A belt conveyor has two long side members. They carry the slider bed, hold the rollers apart and give everything else a place to be fixed.

Datum: the drive roller's axis, at mid-height of the member.
- The drive roller's mounting ends at 50 mm. The idler's axis is at 1,500 mm; its mounting begins at 1,450 mm and moves ±6 mm to tension the belt. A jack screw in the mounting pushes on the middle of the member's end; its 4 mm head and 3 mm lock nut lie in the gap between them.
- Eight cross members meet the inner face, at 120 mm and every 180 mm after it, each with two M4 threads 30 mm apart in height.
- Supports grip the outer face at 390 and 1,110 mm, with M6 screws 30 mm apart in height. They must slide for setting.
- Roller mountings lie on the outer face at both ends, with the same pitch.
- A part sensor sits on top, near 1,135 mm, and is shifted during set-up.
- Each member carries 100 N of goods at any place, with less than 0.3 mm of sag.
- 200 a year.

Nearly everything fixed to this member has to slide during set-up, which points to slotted profile rather than a drilled bar. I use 30 x 60 mm stock with 8 mm slots in aluminium 6063. Its two side slots lie 30 mm apart, matching the supports and roller mountings, and the top slot takes the sensor.

It is sawn to 1,385 mm, from 50 to 1,435 mm. That leaves 15 mm before the idler's mounting: 6 mm for its travel, 7 mm for the jack screw's head and nut, and 2 mm to spare.

The supports are 720 mm apart. After the slots, the second moment is about 260,000 mm⁴, so 100 N at mid-span gives 100 × 720³ / (48 × 70,000 × 260,000) = 0.04 mm. At the drive end, 340 mm beyond its support, it gives 100 × 340² × 1,060 / (3 × 70,000 × 260,000) = 0.22 mm.

The only machining is 16 cross holes of 4.5 mm for the cross members. They run through the middle of the slots, so the M4 heads disappear in the outer slot and rest on its floor. Both sides are the same part. Anodising protects the surface.

The part in FreeCAD (millimetres):

```python
"""Side rail. It runs along y, with the drive roller's axis at y = -135, and z = 0 is its mid-height."""

import math

import FreeCAD as App
import Part
from FreeCAD import Vector

DRIVE_ROLLER_Y, ROLLER_SPAN = -135, 1500
IDLER_Y = DRIVE_ROLLER_Y + ROLLER_SPAN
CELL, SLOT_DEPTH, CORE = 30, 9, 6.8
SLOTS = (-CELL / 2, CELL / 2)
CUBE = 100
TAKE_UP = 15
SIDE_RAIL_Y = (DRIVE_ROLLER_Y + CUBE / 2, IDLER_Y - CUBE / 2 - TAKE_UP)
MEMBER_Y = [-15 + 180 * k for k in range(8)]
CLEAR = {3: 3.4, 4: 4.5, 5: 5.5, 6: 6.6, 8: 9, 10: 11}


def along_y(section, y0, y1):
    """Extrudes a section drawn in x and z."""
    return section.translated(Vector(0, y0, 0)).extrude(Vector(0, y1 - y0, 0))


def rounded_rectangle(x, width, height, radius):
    """A face in x and z, centred on (x, 0)."""
    corners = []
    for k, (sx, sz) in enumerate([(1, 1), (-1, 1), (-1, -1), (1, -1)]):
        centre = Vector(x + sx * (width / 2 - radius), 0, sz * (height / 2 - radius))
        angles = [math.radians(90 * k + a) for a in (0, 45, 90)]
        corners.append([centre + Vector(radius * math.cos(a), 0, radius * math.sin(a)) for a in angles])
    edges = []
    for k, corner in enumerate(corners):
        edges.append(Part.makeLine(corners[k - 1][2], corner[0]))
        edges.append(Part.Arc(*corner).toShape())
    return Part.Face(Part.Wire(edges))


def slotted_section():
    """30-series aluminium profile with 8 mm slots, two cells high."""
    slot = [(4.1, 0), (4.1, -2.2), (8.25, -2.2), (8.25, -5), (4.25, -SLOT_DEPTH)]
    points = [Vector(-u, 0, v) for u, v in slot] + [Vector(u, 0, v) for u, v in slot[::-1]]
    slot_face = Part.Face(Part.makePolygon(points + points[:1]))
    mouths = [(0, side * CELL, 90 - 90 * side) for side in (-1, 1)]
    mouths += [(side * CELL / 2, v, 90 * side) for side in (-1, 1) for v in SLOTS]
    cuts = []
    for x, z, angle in mouths:
        place = App.Placement(Vector(x, 0, z), App.Rotation(Vector(0, 1, 0), angle))
        cuts.append(slot_face.transformed(place.toMatrix()))
    for v in SLOTS:
        cuts.append(Part.Face(Part.Wire(Part.makeCircle(CORE / 2, Vector(0, 0, v), Vector(0, 1, 0)))))
    for x in (-7.5, 7.5):
        cuts.append(rounded_rectangle(x, 10.5, 9, 1))
    return rounded_rectangle(0, CELL, 2 * CELL, 2).cut(cuts).Faces[0]


part = along_y(slotted_section(), *SIDE_RAIL_Y)
holes = [
    Part.makeCylinder(CLEAR[4] / 2, CELL, Vector(CELL / 2, y, z), Vector(-1, 0, 0))
    for y in MEMBER_Y
    for z in SLOTS
]

result = part.cut(holes)
Part.show(result)
```
